This plate closes the open back of a robot's shoulder shell and holds the shoulder drive. Origin: the shoulder axis, x level, y up, in mm.

- Shell: back face with a head of radius 122 round the axis, widening to a foot from x = −73 to 345 at y = −234. Eight M10 screws come through it on radius 92.5, from 30° every 27°. Dowels of 6 at (−52, −226) and (324, −226). Six M6 threads in the shell at (−56, −154), (−40, −209), (308, −209), (276, −147), (208, −81) and (144, −22).
- Reducer, on the side away from the shell: body 140, twelve M6 on a 158 circle.
- Servo, on the same side: centre 199.4 out at −48°, body 100 reaching through into the shell, four M6 at 84 square. It slides ±3 along that line to tension a belt in the shell.
- Cover over the servo: four M4 at (50, −100), (95, −60), (82, −191) and (182, −102). Under it the servo's cables come out of the shell through a 25 mm bush at (119, −69).
- A 6 mm gauge pin on radius 100, at 124.5°, holds the arm at zero while the encoder is set.
- A hand must reach the belt near (5, −174).
- Two M16 stop pins on radius 103, at 20° and 229°; 17.7 kN in a crash (estimate).
- Peak torque 560 N m. Quantity: 60 a year.

Everything here sits on two parallel faces, so the part is a flat plate: 6061-T6, laser-cut oversize, then faced, bored and tapped on the mill.

It is 14 mm thick, which gives the M10 screws and the stop pins their threads without nuts inside the shell. The eight M10 share the peak torque at 560 / 0.0925 / 8 = 760 N each. A crash on a stop pin asks more of them: 17 700 x 0.103 / 0.0925 / 8 = 2460 N each. Tightened to 20 kN, each holds 0.15 x 20 000 = 3000 N by friction, so they hold.

The reducer is centred in a 140 bore. The servo's body passes a long hole, 102 wide and 108 long, which lets it slide 3 mm each way with 1 mm to spare; a tapped hole beside it takes a tensioning cam.

A 76 mm hole gives the hand its way to the belt, with four M3 threads for a lid. At the sides and round the head the outline stays about 2.5 mm inside the shell's edge, and about 1.5 mm along the slope on the right, so a casting a little off size does not leave the plate standing proud. A pocket of 76 x 62 on the shell's side leaves 5 mm and saves weight where no screw sits.

CAD program (CadQuery, mm):

```python
"""Shoulder carrier. The shoulder axis, J2, is at (-136, 484); z = 0 is the face on the shell, and the plate lies below it."""

import math
import cadquery as cq


def polar(r, angle, centre=(0, 0)):
    return centre[0] + r * math.cos(math.radians(angle)), centre[1] + r * math.sin(math.radians(angle))


def ring(pcd, count, start=0, centre=(0, 0)):
    return [polar(pcd / 2, start + 360 * k / count, centre) for k in range(count)]


def corners(length, width, centre=(0, 0)):
    return [(centre[0] + i * length / 2, centre[1] + j * width / 2) for i, j in ((1, 1), (-1, 1), (-1, -1), (1, -1))]


J2_X, J2_Z = -136, 484
M6_CLEAR = 6.6  # ISO 273
LEAD_IN = 0.5
DOWEL_TIGHT = -0.02
GAUGE_D = 6  # H7 holes that line up across J1 to J4 at zero, and take a gauge pin while the encoders are set
R40_PCD, R40_N, R40_BODY = 158, 12, 140
BELT_PITCH = 5  # HTD
BIG_SHIELD, BIG_BOLTS, BIG_ROOM, SLIDE = 104, 84, 102, 3  # the shield is the slotted flange; at J2 the housing slides in a long hole
CAM_D = 25
CAM_Y = 38


def pitch_r(pitch, teeth):
    return teeth * pitch / (2 * math.pi)


def belt_centres(pitch, n1, n2, length):
    free = length - (n1 + n2) * pitch / 2
    return (free + math.sqrt(free ** 2 - 8 * (pitch_r(pitch, n1) - pitch_r(pitch, n2)) ** 2)) / 4


STAGE40_CENTRES = belt_centres(BELT_PITCH, 60, 40, 650)

SMALL_BUSH = 25
STOP_D, STOP_M, OVERRUN = 24, 16, 2.5  # overrun: degrees from the controller's limit to the buffer
J2_OVERRUNS = (OVERRUN, 5)  # back and forward; the forward pin keeps clear of the last head screw
J2_BUFFER_R, J2_BUFFER_FREE = 103, 36  # free: the rubber between pin and striker
HEAD_R = 122
HEAD_TILT = 25
J2 = (J2_X, J2_Z)
CHEEK_ROWS = [
    ((-209, 250), (209, 250)),
    ((-210, 288), (204, 290)),
    ((-213, 322), (179, 327)),
    ((-218, 352), (140, 370)),
    ((-228, 381), (91, 414)),
    ((-237, 404), (37, 461)),
    ((-242, 419), (-2, 501))]
HEAD_SCREWS = [polar(92.5, 30 + 27 * k, J2) for k in range(8)]
CARRIER_T, CARRIER_INSET = 14, 2.5
CARRIER_SCREWS = [(-192, 330), (-176, 275), (172, 275), (140, 337), (72, 403), (8, 462)]
CARRIER_DOWELS = [(-188, 258), (188, 258)]
J2_MOTOR_WAY, J2_RANGE, J2_STOP_WAY, J2_GAUGE = -48, (-45, 90), 11, (100, 34.5)  # ways from the upper arm's length, but the motor's from x
HOOD = (146, 122)
HOOD_AT = 187
HOOD_SCREWS = [(HOOD_AT + i * (HOOD[0] / 2 + 6), j * 30) for i, j in ((-1, -1), (-1, 1))] + [(HOOD_AT + 10, j * (HOOD[1] / 2 + 6)) for j in (-1, 1)]
CARRIER_HOLE = (131, 42)
CARRIER_POCKET, CARRIER_POCKET_AT, CARRIER_FLOOR = (76, 62), (108, 300), 5  # on the shoulder's side, for lightness
HAND_HOLE = (-131, 310)
HAND_HOLE_D = 76
HAND_SCREWS = ring(87, 4, 0, HAND_HOLE)


def swung(points, angle, centre=(0, 0)):
    """Points given along a belt's direction, turned into their piece."""
    return [polar(math.hypot(x, y), angle + math.degrees(math.atan2(y, x)), centre) for x, y in points]


CARRIER_CAM = (STAGE40_CENTRES - (BIG_SHIELD + CAM_D) / 2, -CAM_Y)  # bears on the servo's shield


def stage_holes(centres, cam, angle, centre=(0, 0)):
    """Where a large servo's centre, its four bolts and its tension cam lie."""
    motor = (centres, 0)
    return swung([motor], angle, centre)[0], swung(corners(BIG_BOLTS, BIG_BOLTS, motor), angle, centre), swung([cam], angle, centre)[0]


# The angle from a buffer's pin to the striker that just touches it
BUFFER_WAY = math.degrees((STOP_D + J2_BUFFER_FREE) / J2_BUFFER_R)

J2_MOTOR, J2_MOTOR_BOLTS, J2_CAM = stage_holes(STAGE40_CENTRES, CARRIER_CAM, J2_MOTOR_WAY, J2)
J2_STOP_WAYS = [90 + J2_STOP_WAY + end + way * (overrun + BUFFER_WAY) for end, way, overrun in zip(J2_RANGE, (-1, 1), J2_OVERRUNS)]
J2_STOPS = [polar(J2_BUFFER_R, way, J2) for way in J2_STOP_WAYS]
CARRIER_GAUGE = polar(J2_GAUGE[0], 90 + J2_GAUGE[1], J2)
HOOD_BOLTS, J2_CABLE_HOLE = swung(HOOD_SCREWS, J2_MOTOR_WAY, J2), swung([CARRIER_HOLE], J2_MOTOR_WAY, J2)[0]


def drawn_in(point, other):
    """A point of the cheek's edge, moved toward the one across from it."""
    reach = math.dist(point, other)
    return (point[0] + (other[0] - point[0]) / reach * CARRIER_INSET,
            point[1] + (other[1] - point[1]) / reach * CARRIER_INSET + 0.5)


def carrier_outline():
    """The cheek's back face, drawn in a little."""
    radius = HEAD_R - CARRIER_INSET
    left = [drawn_in(a, b) for a, b in CHEEK_ROWS]
    right = [drawn_in(b, a) for a, b in CHEEK_ROWS]
    head = [polar(radius, HEAD_TILT + turn, J2) for turn in (0, 90, 180)]
    return (
        cq.Workplane("XY")
        .moveTo(*left[0])
        .lineTo(*right[0])
        .spline(right + [head[0]])
        .threePointArc(head[1], head[2])
        .spline(left + [head[2]])
        .wire()
    )


pocket = (
    cq.Workplane("XY", origin=(*CARRIER_POCKET_AT, CARRIER_FLOOR - CARRIER_T))
    .rect(*CARRIER_POCKET)
    .extrude(CARRIER_T - CARRIER_FLOOR)
    .edges("|Z")
    .fillet(22)
)

carrier = (
    carrier_outline()
    .extrude(-CARRIER_T)
    .pushPoints([J2_MOTOR])
    .slot2D(2 * SLIDE + BIG_ROOM, BIG_ROOM, J2_MOTOR_WAY)
    .cutBlind(-CARRIER_T)
    .cut(pocket)
)
for points, d in (([J2], R40_BODY), ([HAND_HOLE], HAND_HOLE_D), ([J2_CABLE_HOLE], SMALL_BUSH), (CARRIER_SCREWS, M6_CLEAR), (CARRIER_DOWELS, 6 + DOWEL_TIGHT), (HEAD_SCREWS, 10), (J2_STOPS, STOP_M),
                  (ring(R40_PCD, R40_N, J2_MOTOR_WAY, J2) + J2_MOTOR_BOLTS, 6), ([J2_CAM], 5), (HOOD_BOLTS, 4), (HAND_SCREWS, 3), ([CARRIER_GAUGE], GAUGE_D)):
    carrier = carrier.pushPoints(points).hole(d, CARRIER_T)

# Lead-in chamfer of the reducer's bore
carrier = carrier.edges(cq.selectors.NearestToPointSelector((J2_X, J2_Z, -CARRIER_T))).chamfer(LEAD_IN)

result = carrier
```
